Please design the bush that guides a grinding spindle on air, both sideways and against upward thrust. The stainless shaft is 79.97 in diameter with a collar of 200, and runs at 4,000 rpm. Loads are 300 N upward and 100 N sideways. Gaps: 15 µm round the shaft, 12 µm over the collar. Four vents of 4 run through the collar on a circle of 90; they let out the air from the lower end of the bore and the inner edge of the thrust face, and must stay open.

Heights count from the collar's upper face:
- at 12, the lower face of a steel head, 240 across, bore 110.2. An air groove in it lies between diameters 125 and 139;
- from 30 up, the housing's bore of 110, with air arriving at 62.5;
- at 117, the edge of a vent that must stay open;
- below, a spacer ring 202 to 240, clamped up to the head by six M8 on 222.

A 6 mm air line must pass down at radius 111, between two screws. Air is dry, at 0.5 MPa. Sixty pieces a year.

Sleeve and thrust face are one piece, so that turning them together keeps them square. CuSn12 bronze forgives a brief touch of the stainless shaft if the air fails.

The flange is 240 across and about 12 thick. Its lapped lower face is both the bearing and the seat of the spacer, so only the spacer's length has to be matched to the collar's. Between 96 and 200 it has 24,200 mm², and 300 N adds only 0.012 MPa.

The honed bore of 80 bears over 102. Two rows of six jets, 0.4 wide, feed it from a groove in the outside; twelve more on a circle of 132 feed the face. Wider drillings of 3 lead to each jet, so only about 1.2 mm is left at the fine diameter.

The outside is 109.96. It slides in and is bonded, because a press fit would squeeze the bore and eat into the 15 µm.

CAD program (CadQuery, mm):

```python
"""Lower air bush. The collar's upper face, from which the brief counts heights, is at z = 110."""

import math
import cadquery as cq

THRUST_GAP = 0.012
JOURNAL = 80
BUSH_D = 110
COLLAR = (90, 110)  # thrust collar of the shaft
THRUST_FACES, THRUST_HEAD = (COLLAR[0] - THRUST_GAP, COLLAR[1] + THRUST_GAP), (122, 140)
THRUST_D = 240
THRUST_CIRCLE = 222
THRUST_BORE = 96
HOUSING = (THRUST_HEAD[1], 330)
BUSHES = ((130, 215), (245, HOUSING[1]))
BUSH_PLENUM = 26
BUSH_FIT = BUSH_D - 0.04  # the bushes slide in, so that their honed bores keep their size, and are bonded while a ground mandrel holds both in line
AIR_LINE = -30  # the bearing air runs down a gallery on this side, across lapped joints
THRUST_CLEAR = 9  # clearance for the M8 thrust screws
THRUST_JETS = 132
JET = 0.4
JET_LENGTH = 2
JET_FEED = 3
FACE_JETS = 12


def turned(points):
    """Revolves corners (diameter, z) about z."""
    return (
        cq.Workplane("XZ")
        .polyline([(d / 2, z) for d, z in points])
        .close()
        .revolve(360, (0, 0, 0), (0, 1, 0))
    )


def jet(depth):
    """A jet that opens in the face z = 0, fed from so deep behind."""
    neck = JET_LENGTH - 0.9 + 0.9 * JET / JET_FEED  # where the drill point meets the jet
    return turned([(0, -1), (JET, -1), (JET, neck), (JET_FEED, JET_LENGTH), (JET_FEED, depth), (0, depth)])


face, back = THRUST_FACES[1], THRUST_HEAD[0]
top = BUSHES[0][1]
middle = sum(BUSHES[0]) / 2

body = turned([
    (JOURNAL, COLLAR[1] + 3),
    (JOURNAL + 2, COLLAR[1] + 2),
    (THRUST_BORE, COLLAR[1] + 2),
    (THRUST_BORE, face),
    (THRUST_D, face),
    (THRUST_D, back),
    (BUSH_FIT, back),
    (BUSH_FIT, top - 3),
    (BUSH_D - 2, top),
    (JOURNAL, top),
])

# A plenum round the bush, and two rows of six jets into its bore
plenum = (
    cq.Workplane("XY", origin=(0, 0, middle))
    .circle((BUSH_D + 1) / 2)
    .circle((BUSH_D - 4) / 2)
    .extrude(BUSH_PLENUM, both=True)
)
body = body.cut(plenum)

journal_jet = jet((BUSH_D - JOURNAL) / 2).rotate((0, 0, 0), (0, 1, 0), 90)
for z in (middle - 21, middle + 21):
    for angle in range(0, 360, 60):
        body = body.cut(journal_jet.translate((JOURNAL / 2, 0, z)).rotate((0, 0, 0), (0, 0, 1), angle))

# Jets in the thrust face
face_jet = jet(back - COLLAR[1])
for k in range(FACE_JETS):
    angle = math.radians(15 + 360 * k / FACE_JETS)
    body = body.cut(
        face_jet.translate((THRUST_JETS / 2 * math.cos(angle), THRUST_JETS / 2 * math.sin(angle), face))
    )

# Air gallery and screw holes through the flange
gallery = (
    cq.Workplane("XY", origin=(0, 0, COLLAR[1] - 1))
    .transformed(rotate=(0, 0, AIR_LINE))
    .moveTo(THRUST_CIRCLE / 2, 0)
    .circle(6 / 2)
    .extrude(back - COLLAR[1] + 2)
)
screw_holes = (
    cq.Workplane("XY", origin=(0, 0, COLLAR[1] - 1))
    .polarArray(THRUST_CIRCLE / 2, 0, 360, 6)
    .circle(THRUST_CLEAR / 2)
    .extrude(back - COLLAR[1] + 2)
)

result = body.cut(gallery).cut(screw_holes)
```
